- Holds back the drive of a welding turntable. The drive hangs on its spindle, and this link ties it to the cabinet wall.
- Carries a bought rod end at each end. Their ball centres must be 240 mm apart. The pins through the two balls are parallel.
- Each rod end has a right-hand M24 stud, 40 mm long, with a shoulder 52 mm from the ball centre and 28 mm wide.
- Force along the link: 3,000 N m at 400 mm from the spindle, so 7.5 kN, in either direction.
- The length is not adjusted in use.
- Inside a closed cabinet, 5 to 40 °C.
- 100 a year.

With both rod ends against their shoulders, the link's length sets the distance between balls: 240 − 2 × 52 = 136 mm. But a stud comes tight wherever its thread happens to start, so the two eyes can end up as much as 90° out of line, and the balls swivel only a few degrees. So one rod end is tightened against its shoulder, and the other is turned back from its own, by half a turn at most, until the eyes are parallel. Thread locker holds both and fills the play in the threads. At 3 mm pitch the balls then stand up to 1.5 mm more than 240 mm apart, which the drive takes up by swinging 0.2° about the spindle. No lock nuts or left-hand threads are needed.

I saw it from 40 mm round mild steel and tap M24 into both ends, 46 mm deep for the 40 mm studs. With room for the tap's lead and the drill point, the two holes still leave about 13 mm of solid bar between them.

The weakest section is the ring around a thread: π/4 × (40² − 24²) = 804 mm², so 7.5 kN gives 9 MPa. The diameter follows from the thread and the 28 mm shoulder, not from strength, and plain S235 is ample. At this length buckling plays no part. Paint is the only finish.

The model, in build123d:

```python
"""Torque link."""

import math
from collections import namedtuple
from functools import cache
from build123d import *

SHOULDER_Z = 900
LOWER_ARM = 950
PITCH = {3: 0.5, 4: 0.7, 5: 0.8, 6: 1, 8: 1.25, 10: 1.5, 12: 1.75, 16: 2, 24: 3}
GLAND_PITCH = 1.5  # EN 60423
RING_GROOVE = {3: (4, 2.3), 4: (5, 3.1)}  # O-ring cord: width and depth of its groove; 23% squeeze, 80% full
WAYS = {"+X": (1, 0, 0), "-X": (-1, 0, 0), "+Y": (0, 1, 0), "-Y": (0, -1, 0), "+Z": (0, 0, 1), "-Z": (0, 0, -1)}
MIDDLE = [(0, 0)]


def plane(way, level=0, point=(0, 0)):
    """The plane that looks along way, at that level on its axis; point holds the other two coordinates."""
    if isinstance(way, Plane):
        return Plane(way.from_local_coords((*point, level)), way.x_dir, way.z_dir)
    origin = list(point)
    origin.insert("XYZ".index(way[1]), level)
    return Plane(tuple(origin), (0, 1, 0) if way[1] == "X" else (1, 0, 0), WAYS[way])


def at(way, level=0, point=(0, 0), turn=0):
    return plane(way, level, point).location * Rot(0, 0, turn)


Cut = namedtuple("Cut", "kind planes size depth above lead", defaults=(0, 0))


def feature(kind):
    """Features of one kind: they start on a face, go depth into the work and clear what stands up to above."""
    return lambda way, level, points, size, depth=0, above=0, lead=0: Cut(kind, [plane(way, level, p) for p in points], size, depth, above, lead)


faced, milled, bored, sunk, drilled, reamed, tapped, fine_tapped, slotted = map(feature, ("faced", "milled", "bored", "sunk", "drilled", "reamed", "tapped", "fine tapped", "slotted"))


def pitch_of(kind, size):
    return {"tapped": PITCH.get(size), "fine tapped": GLAND_PITCH}.get(kind)


def spun(profile):
    """A profile (radius, z) revolved about z."""
    with BuildPart() as solid:
        with BuildSketch(Plane.XZ):
            with BuildLine():
                Polyline(*profile, close=True)
            make_face()
        revolve(axis=Axis.Z)
    return solid.part


@cache
def cutter(kind, size, depth, above, lead):
    if kind in ("faced", "slotted"):
        with BuildPart() as room:
            with BuildSketch(Plane.XY.offset(-depth)):
                Rectangle(*size) if kind == "faced" else SlotOverall(max(size), min(size), rotation=90 * (size[1] > size[0]))
            extrude(amount=depth + above)
        return room.part
    if kind == "grooved":
        small, large = size[0] / 2, size[0] / 2 + RING_GROOVE[size[1]][0]
        return spun([(small, 0.1), (small, -depth), (large, -depth), (large, 0.1)])
    r, point = size / 2, math.tan(math.radians(31))
    mouth = [(r + lead, above + 0.1), (r + lead, 0), (r, -lead)] if lead else [(r, above + 0.1)]
    floor = [(0, -depth - r * point * (kind == "drilled"))]
    pitch = pitch_of(kind, size)
    if pitch or kind == "reamed":
        core, more = (r - pitch / 2, 3 * pitch) if pitch else (r - 0.125, 1)
        floor = [(core, -depth), (core, -depth - more), (0, -depth - more - core * point)]
    return spun([(0, above + 0.1), *mouth, (r, -depth), *floor])


def machine(cuts):
    """Takes the features off the part in hand."""
    for cut in cuts:
        add([p.location * cutter(cut.kind, *cut[2:]) for p in cut.planes], mode=Mode.SUBTRACT, clean=False)


def disc(u, v, radius):
    with BuildSketch() as sketch:
        with Locations((u, v)):
            Circle(radius)
    return sketch.sketch


def prism(sketch, low, high, axis="Y"):
    with BuildPart() as solid:
        extrude(sketch, high - low)
    return (at("-Y", high) if axis == "Y" else at("+" + axis, low)) * solid.part


BALANCER_Z = 1170
PISTON_ROD_END = -628
EYE_SHOULDER = PISTON_ROD_END + SHOULDER_Z + LOWER_ARM - BALANCER_Z
LINK_SPAN = 240
LINK_BAR = 40
TORQUE_LINK = (EYE_SHOULDER, LINK_SPAN - EYE_SHOULDER)
TORQUE_LINK_CUTS = [tapped(way, level, MIDDLE, 24, 46) for way, level in zip(("-Z", "+Z"), TORQUE_LINK)]

with BuildPart() as link:
    add(prism(disc(0, 0, LINK_BAR / 2), *TORQUE_LINK, "Z"))
    machine(TORQUE_LINK_CUTS)

result = link.part
```
